- **Function:** guides a chair's headrest post on the back's spine and holds it at five heights.
- **Datum:** the spine's flat rear face, z = 0, rearward positive; y = 0 at the middle of the fixing points, up positive.
- **Spine:** pilot holes for 3.5 mm tapping screws at x = ±19.5, y = ±28.
- **Post:** 26 mm wide and 14 thick, sliding up and down, its front face 0.2 mm off the spine. Its rear face has V notches 12 mm apart, 6 wide and 2 deep.
- **Detent:** an 8 mm steel ball, its centre at z = 17 when seated at y = 0, pushed by a spring 8 mm outside and 20 long that gives 18 N. The spring starts 2.5 mm behind the ball's centre.
- **Load:** 150 N rearward on the headrest, 206 mm above y = 0 at the top setting.
- **Yearly quantity:** 30,000.

The post needs a guide on three sides; the spine is the fourth. So the holder is a channel with a flange, screwed over the post.

Its length sets the guide forces. At 76 mm, the 150 N push bears on the upper end with 150 x (206 + 38) / 76 = 482 N. A shorter channel would raise that. The rear wall is 3 mm thick and the sides about 2.4. The flange, 50 mm wide and 4 thick, spreads the pull to four screws near its corners.

The channel leaves about 0.2 mm round the post, enough to slide without much rattle.

A round cup, 14 mm outside with an 8.7 mm bore, stands out behind and holds ball and spring in line. The notch's slope of 2 in 3 turns the spring's 18 N into about 12 N of hold, plus friction. A hand overcomes that without a button.

PA6-GF30, injection moulded, makes guide, flange and cup in one piece. All openings face the spine, so the mould needs no slide.

The model, in FreeCAD:

```python
"""Post holder.

Drawn in the back's own places: the brief's y = 0 is at y = 485 here, its z = 0 at z = -58, and rearward is negative.
"""

from math import radians, tan

import FreeCAD as App
import Part
from FreeCAD import Vector

SPINE_REAR = [(-40, 0), (235, 0, 300), (415, -58, 200), (600, -58)]
POST_W = 26
POST_T = 14
POST_Z = -58.2
HOLDER_Y = (447, 523)
BALL_D = 8
HOLDER_SCREWS = [(x, y) for x in (-19.5, 19.5) for y in (457, 513)]
DETENT_Y, BALL_Z = sum(HOLDER_Y) / 2, POST_Z - POST_T - 2.8
COIL_L = 20
DRAFT = tan(radians(0.6))


def rectangle(width, length, z):
    """A rectangular wire at height z, centred on the detent."""
    x, y = width / 2, length / 2
    corners = [(-x, -y), (x, -y), (x, y), (-x, y), (-x, -y)]
    return Part.makePolygon([Vector(cx, DETENT_Y + cy, z) for cx, cy in corners])


def prism(width, length, z0, z1, draft=DRAFT):
    """The outline raised from z0 to z1; it shrinks by draft for each mm of the way."""
    shrink = 2 * draft * abs(z1 - z0)
    return Part.makeLoft(
        [rectangle(width, length, z0), rectangle(width - shrink, length - shrink, z1)],
        True,
        True,
    )


def peg(d, z0, z1, x=0, y=0, draft=DRAFT):
    """A drafted round, d across at z0."""
    height = abs(z1 - z0)
    return Part.makeCone(
        d / 2, d / 2 - draft * height, height, Vector(x, y, z0), Vector(0, 0, z1 - z0)
    )


face, half, floor = SPINE_REAR[-1][1], POST_W / 2 + 0.2, POST_Z - POST_T - 0.2
seat = BALL_Z - 2.55 - COIL_L
length = HOLDER_Y[1] - HOLDER_Y[0]

plate = Part.makeBox(50, length, 4, Vector(-25, HOLDER_Y[0], face - 4))
uprights = [e for e in plate.Edges if abs(e.tangentAt(e.FirstParameter).z) > 0.99]
part = plate.makeFillet(5, uprights)
part = part.fuse(prism(2 * (half + 2.5), length, face - 4, floor - 3))
part = part.cut(prism(2 * (half + 0.15), length + 2, face, floor))
part = part.fuse(peg(14, floor - 2, seat - 2.5, 0, DETENT_Y))
part = part.cut(peg(BALL_D + 0.7, floor, seat, 0, DETENT_Y))

screws = [Part.makeCylinder(1.9, 4, Vector(x, y, face - 4)) for x, y in HOLDER_SCREWS]

result = part.cut(Part.makeCompound(screws)).removeSplitter()
Part.show(result)
```
